Waste resist and isopropanol leave a spin coater's bowl by a spout, 15 mm outside and 12 mm bore, that ends 8 mm below the top of a 6 mm steel plate. A fitting is wanted that takes this liquid to a hose of 16 mm bore underneath. It screws into an M24 x 1 through thread in the plate from below, on the spout's axis, and stays there when the bowl is lifted away by hand. Nothing may rise above the plate's top, where the bowl lies. The drive's housing comes within 25 mm of the fitting's axis. Flow is by gravity only, at 15 to 40 °C. Yearly need: 200.

Gravity flow means no step narrower than the spout, so the bore is 12 mm right through. Polypropylene resists both liquids and turns easily from bar.

The top is a socket 17 mm wide that reaches 9.5 mm below the plate's top. The spout hangs in it with 1 mm clearance all round and 1.5 mm below its end, so the bowl lifts out freely. The socket's floor slopes into the bore.

The M24 thread ends 0.3 mm below the plate's top. A 22.6 mm neck, 1.5 mm long, gives the threading tool a run-out and leaves 2.8 mm of wall round the socket. A 30 mm flange seats against the plate's underside and stays 10 mm clear of the housing; two flats 27 mm apart take a spanner.

Below it, a 15.6 mm tube slips into the hose, and three barbs of 17.2 mm stretch the hose by 1.2 mm to grip it.

CAD program (CadQuery, mm):

```python
"""Drain."""

import math
import cadquery as cq

M24X1 = (24, 1)
EDGE = 0.5
DECK_T = 6
SPOUT_D, SPOUT_L = 15, 8
DRAIN_BORE = 12
DRAIN_TOP = -0.3
DRAIN_END = -44
DRAIN_SOCKET_D, DRAIN_SOCKET_DEPTH, DRAIN_NECK_D, DRAIN_NECK_L = SPOUT_D + 2, SPOUT_L + 1.5, 22.6, 1.5
DRAIN_FLANGE_D, DRAIN_FLATS, DRAIN_FLANGE_END, TUBE_D = 30, 27, -14, 15.6
BARB_H, BARB_L = 0.8, 6
BARB_STARTS = [DRAIN_END + i * BARB_L for i in range(3)]


def rod(d, z0, z1):
    """A cylinder between two heights."""
    return cq.Workplane("XY", origin=(0, 0, z0)).circle(d / 2).extrude(z1 - z0)


def turned(points):
    """A solid turned about Z from its (radius, height) profile."""
    return cq.Workplane("XZ").polyline(points).close().revolve(360, (0, 0, 0), (0, 1, 0))


def drilled(d, depth):
    """The cutter for a blind hole with its 140 degree point."""
    tip = -depth - d / 2 / math.tan(math.radians(70))
    return turned([(0, 0), (d / 2, 0), (d / 2, -depth), (0, tip)])


flange = rod(DRAIN_FLANGE_D, DRAIN_FLANGE_END, -DECK_T).intersect(
    cq.Workplane("XY").box(2 * DRAIN_FLANGE_D, DRAIN_FLATS, -2 * DRAIN_END)
)
neck = rod(DRAIN_NECK_D, -DECK_T, DRAIN_NECK_L - DECK_T)
thread = rod(M24X1[0], DRAIN_NECK_L - DECK_T, DRAIN_TOP).faces(">Z").edges().chamfer(EDGE)

tube_profile = [(0, DRAIN_END)]
for z in BARB_STARTS:
    tube_profile += [(TUBE_D / 2, z), (TUBE_D / 2 + BARB_H, z + BARB_L - BARB_H)]
tube_profile += [
    (TUBE_D / 2, BARB_STARTS[-1] + BARB_L),
    (TUBE_D / 2, DRAIN_FLANGE_END),
    (0, DRAIN_FLANGE_END),
]

drain = (
    flange.union(neck)
    .union(thread)
    .cut(drilled(DRAIN_SOCKET_D, DRAIN_SOCKET_DEPTH))
    .union(turned(tube_profile))
    .cut(rod(DRAIN_BORE, DRAIN_END, 0))
)

result = drain
```
